When the robot falls on its back, its battery slides against a door. That door is your part, four a year. It must open without tools.

Datum: middle of the bay's rear end, on the tray floor; x sideways, y up.

- Bay posts from x ±26 to ±34, with M3 threaded inserts at (±30, 22).
- Two slots through the 2.5 mm floor, 12.6 x 2.8 mm, at x ±19, centred 1.25 mm behind the bay's end.
- The pack presses through a foam pad, 40 x 12 mm, centred at (0, 11), with up to 310 N outward.
- The pack's two leads, 4.5 mm thick each, leave side by side at (17.5, 26) and must not chafe.
- A pull tape 20 mm wide leaves along the floor, in the middle.

The door comes out through a rear opening 76 mm wide.

The load decides the material. Outward, only the inserts and the floor slots hold the door, so it bends between them. The worst section lies beside the lead's notch, where 17 mm of height is left: 1690 N mm / 17.7 mm³ = 95 MPa. That would break printed plastic; 5052-H32 yields at 193 MPa.

It is laser-cut from 2.5 mm sheet and stays flat, 68 mm wide and 28 mm high. Two 12 mm tabs drop into the floor slots and carry nearly half the load, so only two thumb screws are needed at the top. The tabs' corners are chamfered 0.8 mm to find the slots.

The notch is 13 mm wide, which leaves room for a 1 mm edge guard beside the two leads. It opens upward, so the leads lift out of it and the door comes right off. An arch 26 mm wide and 5 mm high between the tabs passes the pull tape.

CAD program (OpenSCAD, mm):

```openscad
// Battery door. y up from the floor. The pack's lead passes the notch, and its pull tab the arch between the tabs.

$fn = 96;
eps = 0.01;

SHEET = 2.5;
CLEAR_3 = 3.2;  // clearance hole for a 3 mm screw
POCKET_LEAD_IN = 0.8;
CORNER_R = 2;  // inside corners of plates
PAD_GAP = 2;
BATTERY_W = 48;
BAY_PLAY = PAD_GAP;
BAY_INNER = BATTERY_W / 2 + BAY_PLAY;
BAY_POST = 8;
BAY_SCREW_X = BAY_INNER + BAY_POST / 2;
BAY_W = 2 * (BAY_INNER + BAY_POST);
DOOR_LOW = 5;
DOOR_TOP = 28;
DOOR_TAB_X = 19;
DOOR_TAB_W = 12;
DOOR_NOTCH = [17.5, 25.5];  // for the pack's lead
DOOR_NOTCH_W = 13;
DOOR_SCREWS = [for (s = [-1, 1]) [s * BAY_SCREW_X, 22]];

// A rounded rectangle between its edges.
module span(x0, x1, y0, y1, radius) {
    hull()
        for (x = [x0 + radius, x1 - radius], y = [y0 + radius, y1 - radius])
            translate([x, y]) circle(radius);
}

module discs(d, points) {
    for (p = points)
        translate(p) circle(d = d);
}

// A tab below the door, its lower corners chamfered.
module door_tab() {
    x0 = DOOR_TAB_X - DOOR_TAB_W / 2;
    x1 = DOOR_TAB_X + DOOR_TAB_W / 2;
    polygon([
        [x0 + POCKET_LEAD_IN, -SHEET],
        [x1 - POCKET_LEAD_IN, -SHEET],
        [x1, -SHEET + POCKET_LEAD_IN],
        [x1, DOOR_LOW],
        [x0, DOOR_LOW],
        [x0, -SHEET + POCKET_LEAD_IN]
    ]);
}

// A U round the pack's lead, open at the door's top.
module door_notch(width) {
    translate(DOOR_NOTCH) {
        circle(d = width);
        translate([-width / 2, 0])
            square([width, DOOR_TOP - DOOR_NOTCH[1] + eps]);
    }
}

module door() {
    linear_extrude(SHEET)
        difference() {
            union() {
                span(-BAY_W / 2, BAY_W / 2, 0, DOOR_TOP, CORNER_R);
                door_tab();
                mirror([1, 0]) door_tab();
            }
            span(DOOR_TAB_W / 2 - DOOR_TAB_X, DOOR_TAB_X - DOOR_TAB_W / 2, -DOOR_LOW, DOOR_LOW, CORNER_R);
            door_notch(DOOR_NOTCH_W);
            discs(CLEAR_3, DOOR_SCREWS);
        }
}

door();
```
